This part forms the chamber of an oil-sealed vacuum pump: a 68 mm rotor, 65 mm long, with three sliding vanes turns in it at 2,800 rpm and must sweep 95 cm³ a turn, past a sealing gap of 0.02 to 0.06 mm at upper left that a fitter sets by hand. From the shaft axis and mid-length, ductile-iron end plates lie at ±32.5 mm; the oil tank seals 65 mm left, with an overflow sill 18 mm up and oil ports 22 mm forward, 47 mm down (feed) and 30 mm up (return); the feed leaves through the motor-side plate 44 mm left and 19 mm down; the inlet flange lies 66 mm up, over a non-return disc 26 mm wide and 17 mm tall that drops 4 mm; a foot stands 72 mm down. Each year 3,000 must hold 1.5 bar in damp air at 80 °C, with the outlet's reed always under oil.

The swept volume sets the bore. At 76 mm, with its axis 3.96 mm from the shaft's, the largest cell averages 7.2 mm high over a 75 mm arc: 7.2 × 75 × 65 = 35 cm³, or 105 cm³ for three.

That leaves 0.04 mm at the closest point. Two 5.5 mm holes let M5 screws clamp the cylinder anywhere within 0.25 mm while a feeler strip lies in the gap. Two 6 mm dowel holes, reamed afterwards, keep the setting.

Sand-cast ductile iron grows with the end plates as they warm, and a core forms the inlet channel. Near the outlet the rotor runs only 0.5 mm from the wall, so a scallop 3.5 mm deep opens the way to the 13 mm hole. That hole's top is 13.5 mm up, below the 18 mm sill, so the reed over it stays under oil.

The valve room is 21 mm deep: 17 mm of disc and 4 mm of travel. Oil runs in open grooves that the tank joint closes.

The part in CadQuery (millimetres):

```python
"""Cylinder."""

from math import atan2, cos, degrees, hypot, radians, sin, sqrt
import cadquery as cq

AXIS_Z, FOOT_H = 92, 20
DRAFT = 1.2
PITCH = {4: 0.7, 5: 0.8, 6: 1}
TAP_DRILL = {4: 3.3, 5: 4.2, 6: 5}
CLEAR = {4: 4.5, 5: 5.5, 6: 6.6}
GRIP = {"reed": 8.5, "inlet": 9, "body": 11.5, "tie": 9, "tank": 10, "exhaust": 9, "setting": 10.5}  # how far each screw may go in
GROOVE_W = 2.7
GROOVE_H = 1.5
BORE, ROTOR_D, CHAMBER_L = 76, 68, 65
SEAL_GAP = 0.04
SEAL_ANGLE = 140
OFFSET = (BORE - ROTOR_D) / 2 - SEAL_GAP
BORE_X, BORE_V = -OFFSET * cos(radians(SEAL_ANGLE)), -OFFSET * sin(radians(SEAL_ANGLE))
BODY_R, LUG_R, FACE_RING = 53, 8, 80
BODY_SCREWS = [(BORE_X + x, BORE_V + v) for x in (-42, 42) for v in (-28, 28)]
SETTING_SCREWS, SETTING_SINK, SETTING_SINK_H = [(-49.5, -8.5), (26, -50)], 10, 5.5  # they hold the cylinder while the cover is off
DOWELS = [(-48, 19.5), (32, -41)]
DOWEL_D = 6
INLET_W, INLET_V = 56, 66
INLET_SCREWS = [(x, y) for x in (-20, 20) for y in (-20, 20)]
VALVE_ROOM = 34
VALVE_ROOM_H = 21
GUIDE_HOLE = 2.48
GUIDE_SINK = 4.5
CHANNEL_W = 24
PAD_X = -65
PAD_T = 9.5
PAD_LOW = -66
PAD_HIGH = 68
PAD_EAR = 16
PAD_BOLTS = [(z, v) for z in (-23, 23) for v in (PAD_LOW + PAD_EAR / 2, PAD_HIGH - PAD_EAR / 2)]
NECK_V, NECK_W = 46, 30
OUTLET_D, OUTLET_V, OUTLET_L = 13, 7, 36
SCALLOP_D, SCALLOP_H, SCALLOP_ANGLE = 32, 3.5, 168  # it opens the bore round the outlet, so that the rotor doesn't mask it
SCALLOP_R = (BORE - SCALLOP_D) / 2 + SCALLOP_H
SCALLOP_AT = (BORE_X + SCALLOP_R * cos(radians(SCALLOP_ANGLE)), BORE_V + SCALLOP_R * sin(radians(SCALLOP_ANGLE)))
FOOT_X = 26
FOOT_STUD = 10
GALLERY_Z, GALLERY_W, GALLERY_H, FEED_V, OIL_V = 22, 4, 3, -47, -19
FEED_GALLERY = [(GALLERY_Z, FEED_V), (-GALLERY_Z, FEED_V), (-GALLERY_Z, OIL_V)]
FEED_X = -44
FEED_RING_SEAT = 9.5
RETURN_V, RETURN_PORT, RETURN_PORT_L = 30, 3, 35
RETURN_GALLERY = [(GALLERY_Z, RETURN_V), (GALLERY_Z, OIL_V)]
CHEST, CHEST_V, CHEST_H = (24, 68, 5), -2, 10
REED_L = 34
REED_SCREWS = [(-4.5, 0), (4.5, 0)]
REED_V = OUTLET_V - REED_L


def turned(*outline):
    """A solid about z from its half section (r, z)."""
    return cq.Workplane("XZ").polyline(outline).close().revolve(360, (0, 0, 0), (0, 1, 0)).val()


def drilled(d, depth, point=0.18):
    """A hole down from z = 0, with the drill's point."""
    return turned((0, 0), (d / 2, 0), (d / 2, -depth), (0, -depth - point * d))


def tap_depths(d, grip):
    """Depths of tap and drill for a screw that goes in by grip."""
    return grip + 2 * PITCH[d], grip + 4.5 * PITCH[d]


def tapped(d, grip):
    tap, drill = tap_depths(d, grip)
    r = TAP_DRILL[d] / 2
    return turned((0, 0), (d / 2, 0), (d / 2, -tap), (r, -tap), (r, -drill), (0, -drill - 0.18 * 2 * r))


def cylinder_casting(stock=0):
    outline = cq.Sketch().push([(BORE_X, BORE_V)]).circle(BODY_R).push(BODY_SCREWS).circle(LUG_R)
    for x0, x1, v0, v1 in [(-INLET_W / 2 - 1, INLET_W / 2 + 1, 0, INLET_V + stock),  # inlet block
                           (PAD_X - stock, PAD_X + PAD_T + 2, PAD_LOW, PAD_HIGH),  # tank flange
                           (PAD_X, 0, -42, 36),  # web
                           (FOOT_X - 11, FOOT_X + 11, FOOT_H - AXIS_Z - stock, 0)]:  # leg
        outline = outline.push([((x0 + x1) / 2, (v0 + v1) / 2)]).rect(x1 - x0, v1 - v0)
    # the real corners; the circles' seams lie beyond x = 52
    real_corners = cq.selectors.BoxSelector((-100, -100, -1), (52, 100, 1))
    outline = outline.reset().clean().vertices(real_corners).fillet(2.5).reset()

    neck = (
        cq.Workplane("XY")
        .moveTo(PAD_X + 5, 0)
        .rect(40, NECK_V, centered=False)
        .extrude(NECK_W, taper=DRAFT)
    )
    return (
        cq.Workplane("XY")
        .placeSketch(outline)
        .extrude(CHAMBER_L / 2 + stock, taper=DRAFT)
        .mirror("XY", union=True)
        .union(neck)
        .edges(cq.selectors.NearestToPointSelector((-41, NECK_V, NECK_W)))
        .fillet(4)
    )


def inlet_channel():
    """Cored from the valve room round the bore, so that a cell fills until it is largest."""
    x, v, r = BORE_X + 7, BORE_V + 13.5, 30
    left, right, high = 8, 8 + 13, INLET_V - 10
    end = (x + sqrt(r**2 - v**2), 0)
    shoulder = (right, v + sqrt(r**2 - (right - x) ** 2))
    outline = (
        cq.Sketch()
        .segment((left, 0), end)
        .arc(end, (x + r, v), shoulder)
        .segment(shoulder, (right, high))
        .segment((right, high), (left, high))
        .close()
        .assemble()
        .vertices()
        .fillet(3)
        .reset()
    )
    return (
        cq.Workplane("XY")
        .placeSketch(outline)
        .extrude(CHANNEL_W / 2, taper=DRAFT)
        .mirror("XY", union=True)
    )


sole = FOOT_H - AXIS_Z
front = cq.Workplane("XY", origin=(0, 0, CHAMBER_L / 2))
back_face = cq.Workplane("YX", origin=(FEED_X, OIL_V, -CHAMBER_L / 2))
top = cq.Workplane("ZX", origin=(0, INLET_V, 0))
valve_floor = cq.Workplane("ZX", origin=(0, INLET_V - VALVE_ROOM_H, 0))
pad = cq.Workplane("ZY", origin=(PAD_X, 0, 0))  # its coordinates are (z, v)
chest_floor = cq.Workplane("ZY", origin=(PAD_X + CHEST_H, 0, 0))
foot = cq.Workplane("XZ", origin=(FOOT_X, sole, 0))

# machined faces
back, low, high = PAD_X + PAD_T, PAD_LOW + PAD_EAR, PAD_HIGH - PAD_EAR
machined = (
    cq.Workplane("XY")
    .polyline([(PAD_X, sole), (back, sole), (back, low), (-40, low), (-40, sole), (70, sole), (70, INLET_V), (-40, INLET_V),
               (-40, high), (back, high), (back, 80), (PAD_X, 80)])
    .close()
    .extrude(CHAMBER_L / 2, both=True)
)
groove = (
    cq.Workplane("XY", origin=(BORE_X, BORE_V, CHAMBER_L / 2))
    .circle(FACE_RING / 2 + GROOVE_W)
    .circle(FACE_RING / 2)
    .extrude(-GROOVE_H)
)
scallop = cq.Workplane("XY", origin=(*SCALLOP_AT, 0)).circle(SCALLOP_D / 2).extrude(CHANNEL_W / 2, both=True)
chest = (
    cq.Workplane("ZY", origin=(PAD_X, CHEST_V, 0))
    .rect(CHEST[0], CHEST[1])
    .extrude(-CHEST_H)
    .edges("|X")
    .fillet(CHEST[2])
)

cylinder = (
    cylinder_casting(2)
    .intersect(machined)
    .copyWorkplane(front)
    .pushPoints([(BORE_X, BORE_V)])
    .hole(BORE)
    .cut(groove)
    .cut(groove.mirror("XY"))
    .cut(inlet_channel())
    .copyWorkplane(front)
    .pushPoints(BODY_SCREWS)
    .hole(CLEAR[6])
    .copyWorkplane(front)
    .pushPoints(SETTING_SCREWS)
    .cboreHole(CLEAR[5], SETTING_SINK, SETTING_SINK_H)
)

# valve room and inlet flange
guide_hole = drilled(GUIDE_HOLE, GUIDE_SINK + 1)
inlet_tap = tapped(5, GRIP["inlet"])
cylinder = (
    cylinder.copyWorkplane(top)
    .hole(VALVE_ROOM, VALVE_ROOM_H)
    .copyWorkplane(valve_floor)
    .cutEach(lambda loc: guide_hole.moved(loc), True)
    .copyWorkplane(top)
    .pushPoints(INLET_SCREWS)
    .cutEach(lambda loc: inlet_tap.moved(loc), True)
    .copyWorkplane(front)
    .pushPoints(DOWELS)
    .hole(DOWEL_D)
)

# outlet, reed chest and tank flange
outlet = drilled(OUTLET_D, OUTLET_L)
reed_tap = tapped(4, GRIP["reed"])
pad_hole = drilled(CLEAR[6], PAD_T + 1)
cylinder = (
    cylinder.cut(scallop)
    .copyWorkplane(pad)
    .pushPoints([(0, OUTLET_V)])
    .cutEach(lambda loc: outlet.moved(loc), True)
    .cut(chest)
    .copyWorkplane(chest_floor)
    .pushPoints([(z, REED_V) for z, _ in REED_SCREWS])
    .cutEach(lambda loc: reed_tap.moved(loc), True)
    .copyWorkplane(pad)
    .pushPoints(PAD_BOLTS)
    .cutEach(lambda loc: pad_hole.moved(loc), True)
)

# oil galleries
for path in (FEED_GALLERY, RETURN_GALLERY):
    for (z0, v0), (z1, v1) in zip(path, path[1:]):
        cylinder = (
            cylinder.copyWorkplane(pad)
            .pushPoints([((z0 + z1) / 2, (v0 + v1) / 2)])
            .slot2D(hypot(z1 - z0, v1 - v0) + GALLERY_W, GALLERY_W, degrees(atan2(v1 - v0, z1 - z0)))
            .cutBlind(-GALLERY_H)
        )

return_port = drilled(RETURN_PORT, RETURN_PORT_L)
feed_port = drilled(TAP_DRILL[5], FEED_X - PAD_X + 2.5)
stud_tap = tapped(6, FOOT_STUD)
cylinder = (
    cylinder.copyWorkplane(pad)
    .pushPoints([RETURN_GALLERY[-1]])
    .cutEach(lambda loc: return_port.moved(loc), True)
    .copyWorkplane(pad)
    .pushPoints([FEED_GALLERY[-1]])
    .cutEach(lambda loc: feed_port.moved(loc), True)
    .copyWorkplane(back_face)
    .cboreHole(GALLERY_W, FEED_RING_SEAT, GROOVE_H, CHAMBER_L / 2 - GALLERY_Z)
    .copyWorkplane(foot)
    .cutEach(lambda loc: stud_tap.moved(loc), True)
)

result = cylinder
```
